This is the pressure tube of a 305 mm stroke hydraulic cylinder, clamped between a head and a cap whose seats lie 339.9 mm apart. A 50.75 mm spigot, 8.5 mm long, enters each end; its seal groove begins 3.2 mm from the seat. A piston with seals for a 50.8 mm bore slides inside. Oil reaches 297 bar in service and 310 bar on test, and four tie rods squeeze the tube with 100 kN. Those rods leave a 61.7 mm circle free between them. The cylinder works outdoors, the shop has no honing machine, and it needs 300 tubes a year.

The free circle of 61.7 mm caps the outside, so I take 60 mm, which gives a 4.6 mm wall. At 310 bar the bore sees 31 × (30² + 25.4²) / (30² − 25.4²) = 188 MPa. Cold-drawn cylinder tube of S355 strength yields at 355 MPa.

The tube is sawn and faced to 339.9 mm. Without a hone, I buy the tube with its bore already skived and roller-burnished to 50.8 H8 and Ra 0.4; the shop turns only the mouths and leaves one plain diameter between them.

Seals have to enter from both ends without being cut. Each mouth therefore opens at 20° over 2.5 mm, to 52.6 mm. The taper stops 0.7 mm short of the spigot's groove, so the static seal sits on the full bore. The end faces keep 653 mm², and the 100 kN clamp presses them with 153 MPa. The outside is painted.

The part in CadQuery (millimetres):

```python
"""Long barrel."""

import math
import cadquery as cq

BORE = 50.8
LONG_STROKE = 305
BARREL_EXTRA = 34.9  # the barrel is this much longer than the stroke
BARREL_D = 60
BARREL_LEAD_L, BARREL_LEAD_ANGLE = 2.5, 20  # for the piston seal and the O-rings
BARREL_LEAD = BARREL_LEAD_L * math.tan(math.radians(BARREL_LEAD_ANGLE))


def half_section(*corners):
    """The half section of a round piece, from corners (diameter, z)."""
    return cq.Workplane("XZ").polyline([(d / 2, z) for d, z in corners]).close()


stroke = LONG_STROKE

length, mouth = BARREL_EXTRA + stroke, BORE + 2 * BARREL_LEAD
barrel = half_section(
    (mouth, 0),
    (BARREL_D, 0),
    (BARREL_D, length),
    (mouth, length),
    (BORE, length - BARREL_LEAD_L),
    (BORE, BARREL_LEAD_L),
).revolve(360, (0, 0, 0), (0, 1, 0))

result = barrel
```
